The outer skin of a child's sweeping robot carries printed artwork all round and a face that stands above the front rim; it must be cheap, free of plastic and fitted by the child without wet glue, at 100,000 a year. It wraps three upright plates whose outer edges, 2.85 mm wide, lie at 49 mm radius from the drum's centre, one straight behind and the others 120 degrees to either side, and run from 7 to 52 mm above the pad's underside. Dust has to pass in beneath it, so about 10 mm above the floor must stay open, and the built robot has to fit in 115 mm square.

The skin takes print and bends to a 50 mm radius, and it carries only light loads: a grip, the slow robot's bumps against walls, and the hold that keeps the three plates from backing out of their slots. White card 1 mm thick suits that. A steel-rule die cuts the strip and the face in one stroke, from a sheet that is printed flat.

The strip is 34 mm high and about 328 mm long. Its ends overlap by 9 degrees to each side of the rear upright, 16 mm in all, so the seam has a plate behind it to press against. The outer end steps out by 1.1 mm, which is the card plus its tape.

The head grows out of the front rim in the same piece: 22 mm wide, 27.5 mm over the ears and 17.5 mm high. Its outer corners have radii from 1.4 to 3.8 mm, which suit a bent rule and leave no sharp points.

CAD program (CadQuery, mm):

```python
"""Band, as bent. Origin on the drum's axis, level with the strip's lower edge, which sits 12 above the pad's underside; z up, front toward -y."""

import math
import cadquery as cq

BAND_R = 50
BAND_T = 1
BAND_H = 34
BAND_IN = BAND_R - BAND_T
LAP_ANGLE = 9  # each end runs this far past the rear upright
LAP_STEP = BAND_T + 0.1  # the outer end lies over the inner one and its tape
HEAD_W, HEAD_H, HEAD_R = 22, 13.5, 3.4
CAP_W, CAP_H, CAP_R = 14, 17.5, 3.8
EAR_W, EAR_H, EAR_R = 27.5, 10, 2.5
EAR_NECK, NECK_R = 1, 1.4  # the ears' lower corners curve in so far before they meet the rim


def polar(r, degrees, y=0):
    return r * math.cos(math.radians(degrees)), y + r * math.sin(math.radians(degrees))


def head_outline():
    """The right half of the cut-out head, from the rim up: x, height over the rim, corner radius."""
    return [
        (EAR_W / 2 - EAR_NECK, 0, 0), (EAR_W / 2, EAR_NECK, NECK_R), (EAR_W / 2, EAR_H, EAR_R), (HEAD_W / 2, EAR_H, 0),
        (HEAD_W / 2, HEAD_H, HEAD_R), (CAP_W / 2, HEAD_H, 0), (CAP_W / 2, CAP_H, CAP_R),
    ]


corners = head_outline() + [(-x, z, r) for x, z, r in reversed(head_outline())]

inner_end, outer_end = 90 - LAP_ANGLE, 90 + LAP_ANGLE
inner_mid, outer_mid = (inner_end + 360) / 2, outer_end / 2
band = (
    cq.Workplane("XY")
    .moveTo(*polar(BAND_R, inner_end))
    .threePointArc(polar(BAND_R, inner_mid), (BAND_R, 0))
    .lineTo(BAND_R, LAP_STEP)
    .threePointArc(polar(BAND_R, outer_mid, LAP_STEP), polar(BAND_R, outer_end, LAP_STEP))
    .lineTo(*polar(BAND_IN, outer_end, LAP_STEP))
    .threePointArc(polar(BAND_IN, outer_mid, LAP_STEP), (BAND_IN, LAP_STEP))
    .lineTo(BAND_IN, 0)
    .threePointArc(polar(BAND_IN, inner_mid), polar(BAND_IN, inner_end))
    .close()
    .extrude(BAND_H)
)

points = [(x, z) for x, z, _ in corners]
outline = cq.Sketch().polygon(points + points[:1])
for x, z, r in corners:
    if r:
        outline = outline.reset().vertices(cq.selectors.NearestToPointSelector((x, z, 0))).fillet(r)
outline = outline.reset()

ring = cq.Workplane("XY", origin=(0, 0, BAND_H)).circle(BAND_R).circle(BAND_IN).extrude(CAP_H)
head = (
    cq.Workplane("XZ", origin=(0, 0, BAND_H))
    .placeSketch(outline)
    .extrude(BAND_R)
    .intersect(ring)
)

result = band.union(head)
```
